A motor pinion drives a robot reducer's hollow shaft through this gear. Heights are from a shoulder on the shaft.

- Pinion: module 1.5, 20 degrees, working at heights 3 to 8. The ratio needs 82 teeth here.
- Shaft: a 51.05 mm seat above the shoulder; below it a 54 mm neck with two flats, 52 mm apart, down to -3.
- The shaft's next bearing, bore 50 mm, must rest on the gear at height 9.5, touching only its inner ring, up to 55 mm across.
- Crank ends turn below, up to height -3, with circlips reaching in to radius 37.9.
- The gear goes on last, from above, and must never loosen in use.
- 50 N m at an emergency stop.
- 3,000 a year; no tooth grinding.

It has to go on last and never loosen, so it is pressed on: a 51 mm bore on the 51.05 mm seat. A slot 52.2 mm wide across the hub's foot drops over the shaft's flats as a positive key, and its floor rests on the shoulder. The slot's corners are relieved with 1 mm radii, so the flats seat fully.

The rim is 5 mm wide, as the pinion needs, and 126 mm over the teeth. The force there is 50 / 0.0615 = 810 N. The hub is 62 mm across, well inside the circlips, and gives the press fit its length. On top, a 55 mm collar rises 1.5 mm to carry the bearing's inner ring alone.

The blank is forged in 16MnCr5, turned, slotted and hobbed. Tumbling breaks the tooth edges before carburising. The teeth stay as hardened, thinned by 0.03 mm for running clearance, and the bore is ground.

CAD program (FreeCAD, mm):

```python
"""Centre wheel. Z points up the shaft; the shoulder from which the brief counts heights lies at Z = 22 (NECK_TOP)."""

import FreeCAD as App
import Part
from FreeCAD import Vector
from math import acos, cos, degrees, hypot, pi, radians, sin, tan

EDGE, FINE_EDGE = 0.5, 0.3  # edge breaks and lead-ins, and those of teeth and small parts
PRESSURE_ANGLE = 20
BACKLASH = 0.03
WHEEL_MODULE, WHEEL_TEETH, WHEEL_TOP, WHEEL_W = 1.5, 82, 30, 5
SHOULDER_D = 55
SHOULDER_H = 1.5
SHOULDER_TOP = WHEEL_TOP + SHOULDER_H
SHOULDER_R = 0.8
WHEEL_BORE = 51
NECK_TOP = 22
WHEEL_HUB_D, WHEEL_HUB_FOOT = 62, 19.5
FLATS = 52
SLOT_W, SLOT_R = FLATS + 0.2, 1  # across the wheel's hub, with a relief in each corner

ORIGIN, Z_AXIS = Vector(0, 0, 0), Vector(0, 0, 1)


def polar(r, angle):
    return Vector(r * cos(radians(angle)), r * sin(radians(angle)), 0)


def section(corners):
    """Half a section for revolving about Z. A corner is (diameter, height) or (diameter, height, chamfer)."""
    points = [Vector(d / 2, 0, z) for d, z in chamfered(corners)]
    return Part.Face(Part.makePolygon(points + points[:1]))


def chamfered(corners):
    """The corners as (diameter, height), each chamfer as its two ends."""
    points = []
    for k, (d, z, *edge) in enumerate(corners):
        if not edge:
            points.append((d, z))
            continue
        for other in (corners[k - 1], corners[(k + 1) % len(corners)]):
            share = edge[0] / hypot((other[0] - d) / 2, other[1] - z)
            points.append((d + (other[0] - d) * share, z + (other[1] - z) * share))
    return points


def corner_edge(part, d, z):
    """The round edge of a turned part at that diameter and height."""
    return [e for e in part.Edges if isinstance(e.Curve, Part.Circle)
            and abs(e.Curve.Radius - d / 2) < 1e-4 and abs(e.Curve.Center.z - z) < 1e-4][0]


def half_tooth(r, module, teeth, angle, shift, thinning):
    """Half the angle that an involute tooth spans at radius r."""
    alpha, pitch_r = radians(angle), module * teeth / 2
    at_r = acos(min(1, pitch_r * cos(alpha) / r))
    thickness = module * (pi / 2 + 2 * shift * tan(alpha)) - thinning
    return degrees(thickness / (2 * pitch_r) + tan(alpha) - alpha - tan(at_r) + at_r)


def tangent_arc(start, end, tangent):
    """The arc from start to end that leaves start along the unit vector tangent."""
    chord = end - start
    length = chord.Length
    chord = chord * (1 / length)
    halfway = tangent + chord
    halfway.normalize()
    middle = start + halfway * (length / (2 * halfway.dot(chord)))
    return Part.Arc(start, middle, end).toShape()


def patterned(edges, count):
    """The face inside one pitch of an outline, repeated round Z."""
    return Part.Face(Part.Wire([edge.rotated(ORIGIN, Z_AXIS, k * 360 / count) for k in range(count) for edge in edges]))


def toothed(module, teeth, root_d, tip_d, angle=PRESSURE_ANGLE, shift=0, thinning=BACKLASH, foot=0.0):
    """Outline of involute teeth, one of them on +X. foot: the height of the fillet at the root."""
    radii = [root_d / 2 + foot + (tip_d / 2 - root_d / 2 - foot) * k / 2 for k in range(3)]
    flank = [(r, half_tooth(r, module, teeth, angle, shift, thinning)) for r in radii]
    toe = flank[0][1] + degrees(0.85 * foot / (root_d / 2))
    sides = []
    for side in (-1, 1):
        points = [polar(r, side * half) for r, half in flank]
        edge = Part.Arc(*points).toShape()
        edges = [edge]
        if foot:
            inward = edge.tangentAt(edge.FirstParameter) * -1
            edges.append(tangent_arc(points[0], polar(root_d / 2, side * toe), inward))
        sides.append(edges)
    tip = Part.Arc(*[polar(tip_d / 2, side * flank[-1][1]) for side in (-1, 0, 1)]).toShape()
    root = Part.Arc(*[polar(root_d / 2, 180 / teeth + side * (180 / teeth - toe)) for side in (-1, 0, 1)]).toShape()
    return patterned(sides[0][::-1] + [tip] + sides[1] + [root], teeth)


def tip_d(module, teeth):
    return module * (teeth + 2)


def tooth_gaps(outline, outside_d, width):
    """What the cutter takes out of a blank."""
    return Part.makeCylinder(outside_d / 2 + 1, width).cut(outline.extrude(Vector(0, 0, width)))


def gear_gaps(module, teeth, width):
    outside = tip_d(module, teeth)
    outline = toothed(module, teeth, module * (teeth - 2.5), outside + 0.2, foot=0.3 * module)
    return tooth_gaps(outline, outside, width)


WHEEL_D = tip_d(WHEEL_MODULE, WHEEL_TEETH)
WHEEL_FOOT = WHEEL_TOP - WHEEL_W
WHEEL_SECTION = [
    (WHEEL_BORE, SHOULDER_TOP), (WHEEL_BORE, WHEEL_HUB_FOOT),
    (WHEEL_HUB_D, WHEEL_HUB_FOOT, EDGE), (WHEEL_HUB_D, WHEEL_FOOT), (WHEEL_D, WHEEL_FOOT, FINE_EDGE), (WHEEL_D, WHEEL_TOP, FINE_EDGE),
    (SHOULDER_D, WHEEL_TOP), (SHOULDER_D, SHOULDER_TOP, FINE_EDGE)]

wheel = section(WHEEL_SECTION).revolve(ORIGIN, Z_AXIS, 360)
wheel = wheel.makeFillet(SHOULDER_R, [corner_edge(wheel, WHEEL_HUB_D, WHEEL_FOOT), corner_edge(wheel, SHOULDER_D, WHEEL_TOP)])
wheel.rotate(ORIGIN, Z_AXIS, 180 / WHEEL_TEETH)  # the seam falls in a tooth gap

gaps = gear_gaps(WHEEL_MODULE, WHEEL_TEETH, WHEEL_W)
wheel = wheel.cut(gaps.translated(Vector(0, 0, WHEEL_FOOT)))


def slot_point(y, z):
    return Vector(-WHEEL_HUB_D, y, z)


side_y, relief_y = SLOT_W / 2, SLOT_W / 2 - SLOT_R
inner_y = SLOT_W / 2 - 2 * SLOT_R
low_left, low_right = slot_point(-side_y, NECK_TOP - WHEEL_W), slot_point(side_y, NECK_TOP - WHEEL_W)
left, right = slot_point(-side_y, NECK_TOP), slot_point(side_y, NECK_TOP)
inner_left, inner_right = slot_point(-inner_y, NECK_TOP), slot_point(inner_y, NECK_TOP)
slot = Part.Face(Part.Wire([
    Part.LineSegment(low_left, low_right).toShape(),
    Part.LineSegment(low_right, right).toShape(),
    Part.Arc(right, slot_point(relief_y, NECK_TOP + SLOT_R), inner_right).toShape(),
    Part.LineSegment(inner_right, inner_left).toShape(),
    Part.Arc(inner_left, slot_point(-relief_y, NECK_TOP + SLOT_R), left).toShape(),
    Part.LineSegment(left, low_left).toShape(),
]))
wheel = wheel.cut(slot.extrude(Vector(2 * WHEEL_HUB_D, 0, 0)))

# lead-in of the bore, its seam in the slot's relief
lead_in = Part.makeCone(FLATS / 2, FLATS / 2 - 2 * EDGE, 2 * EDGE, Vector(0, 0, NECK_TOP))
lead_in.rotate(ORIGIN, Z_AXIS, 90)
wheel = wheel.cut(lead_in)

result = wheel
Part.show(result)
```
